- Input shaft of a 30:1 worm gear. Datum: the middle of the mesh, plus toward the motor.
- Wheel: 30 teeth, module 3, 20° pressure angle, pitch diameter 90.3, throat diameter 99.3, axis 65 away; cut for a right-hand, single-start worm of 36.7 pitch diameter.
- Two tapered bearing cones, bore 21.43, 18.29 wide, backs at ±64.0.
- Two lip seals for a 19.05 shaft run between +84 and +97.
- A coupling hub, 19.05 bore and 14.3 wide, ends flush with the shaft at +141.85. Its key is 4.76 square and 25.4 long.
- The shaft goes in through a 50 bore.
- Torque 4.1 N·m at 1,750 rpm, both ways; thrust 2,000 N; 760 N across the axis.
- Runs in hot oil. 4,000 a year.

The thread slides on the wheel all day, so it needs a hard skin over a tough core. I use 16MnCr5: turned and threaded, carburised, then journals ground and flanks polished. The flanks are not ground, so they keep any distortion from hardening.

The thread is 42.7 outside, which passes the 50 bore, and 29.2 at the root. Between bearings about 141 apart, 760 N bends that section by less than 0.01. Worm and wheel outlines overlap for 47, so the thread is 54 long: 46 at full height, and a 4 bevel at each end.

Necks of 27 lie below the thread's root, so the threading tool runs out freely. They end in the shoulders that take the thrust. The journals are 21.46, a 0.03 press in the cones, with a relief at each shoulder for the grinding wheel. The motor end is 19.03, so that the hub slides on, with a keyway open at the end.

CAD program (CadQuery, mm):

```python
"""Worm shaft."""

import math
import cadquery as cq

MODULE = 3
PRESSURE_ANGLE = 20
WORM_PITCH_D = 36.7
WORM_LENGTH = 54
WORM_BEVEL = 4
LEAD_ANGLE = math.degrees(math.asin(MODULE / WORM_PITCH_D))
LEAD = math.pi * MODULE / math.cos(math.radians(LEAD_ANGLE))
WORM_D, WORM_ROOT_D = WORM_PITCH_D + 2 * MODULE, WORM_PITCH_D - 2.5 * MODULE
IN_PLAY = 0.15
IN_BEARING = (21.43, 17.53, 18.29, 13.97, 11)  # M12649/M12610
IN_KEY = 4.76
IN_KEY_LENGTH = 25.4
PRESS = 0.03
SNUG = 0.02
SIDE_GASKET = 0.4
SHIM = 0.1
SIDE_JOINT = SIDE_GASKET + SHIM
WAIST_WIDTH = 172
PAD = 1.5
SIDE_FACE = WAIST_WIDTH / 2 + PAD
SIDE_SPIGOT = 6.4
LEAD_IN = 0.5
ADAPTER_LENGTH = 111
END_CHAMFER = 1.5
CENTRE_D = 5.5
IN_D, NECK_D, IN_KEY_DEPTH, RELIEF, RELIEF_DEPTH = 19.05, 27, 2.7, 2, 0.3
IN_SEAT = SIDE_FACE + SIDE_JOINT - SIDE_SPIGOT
IN_SHOULDER = IN_SEAT - IN_BEARING[1] - IN_PLAY / 2
FLANGE_X = SIDE_FACE + SIDE_JOINT + ADAPTER_LENGTH
HUB_DEPTH = 57.15
IN_END = FLANGE_X - HUB_DEPTH


def tan(degrees):
    return math.tan(math.radians(degrees))


def turned(corners):
    """A solid of revolution about z through corners (diameter, z)."""
    return (
        cq.Workplane("XZ")
        .polyline([(d / 2, z) for d, z in corners])
        .close()
        .revolve(360, (0, 0, 0), (0, 1, 0))
    )


CENTRE_DEPTH = CENTRE_D / 2 / tan(30)
IN_JOURNAL_END = IN_SHOULDER + IN_BEARING[2] + LEAD_IN
IN_KEY_END = IN_END - IN_KEY_LENGTH - IN_KEY / 2
WORM_PHASE = LEAD / 4  # where a groove crosses +x


def relief(d, shoulder, way):
    """Corners of a grinding relief, from the shoulder outward."""
    low = d - 2 * RELIEF_DEPTH
    return [(low, shoulder), (low, shoulder + way * RELIEF), (d, shoulder + way * RELIEF)]


def keyseat(width, depth, d, start, end):
    """An end-milled keyway, round at start and open at the shaft's end."""
    return (
        cq.Workplane("YZ", origin=(d / 2 - depth, 0, 0))
        .center(0, (start + end + width) / 2)
        .slot2D(end + width - start, width, 90)
        .extrude(width)
    )


# The flanks are finish-turned, hardened and polished, not ground
journal, half = IN_BEARING[0] + PRESS, WORM_LENGTH / 2
right = [(WORM_D, half - WORM_BEVEL), (NECK_D, half), (NECK_D, IN_SHOULDER), *relief(journal, IN_SHOULDER, 1), (journal, IN_JOURNAL_END - LEAD_IN)]
left = [(d, -z) for d, z in reversed([*right, (journal - 2 * LEAD_IN, IN_JOURNAL_END), (CENTRE_D, IN_JOURNAL_END), (0, IN_JOURNAL_END - CENTRE_DEPTH)])]
end = [(IN_D - SNUG, IN_JOURNAL_END + LEAD_IN), (IN_D - SNUG, IN_END - END_CHAMFER), (IN_D - END_CHAMFER, IN_END), (CENTRE_D, IN_END), (0, IN_END - CENTRE_DEPTH)]
start = WORM_PHASE - 4 * LEAD
flanks = [(d / 2, LEAD / 4 + (d - WORM_PITCH_D) / 2 * tan(PRESSURE_ANGLE)) for d in (WORM_ROOT_D, WORM_D + 1)]
helix = cq.Wire.makeHelix(LEAD, LEAD, WORM_PITCH_D / 2, center=cq.Vector(0, 0, start))
groove = (
    cq.Workplane("XZ")
    .polyline([(r, start - w) for r, w in flanks] + [(r, start + w) for r, w in reversed(flanks)])
    .close()
    .sweep(helix, isFrenet=True)
)

worm = turned(left + right + end)
for turn in range(8):
    worm = worm.cut(groove.translate((0, 0, turn * LEAD)))
worm = worm.cut(keyseat(IN_KEY, IN_KEY_DEPTH, IN_D, IN_KEY_END, IN_END))

result = worm
```
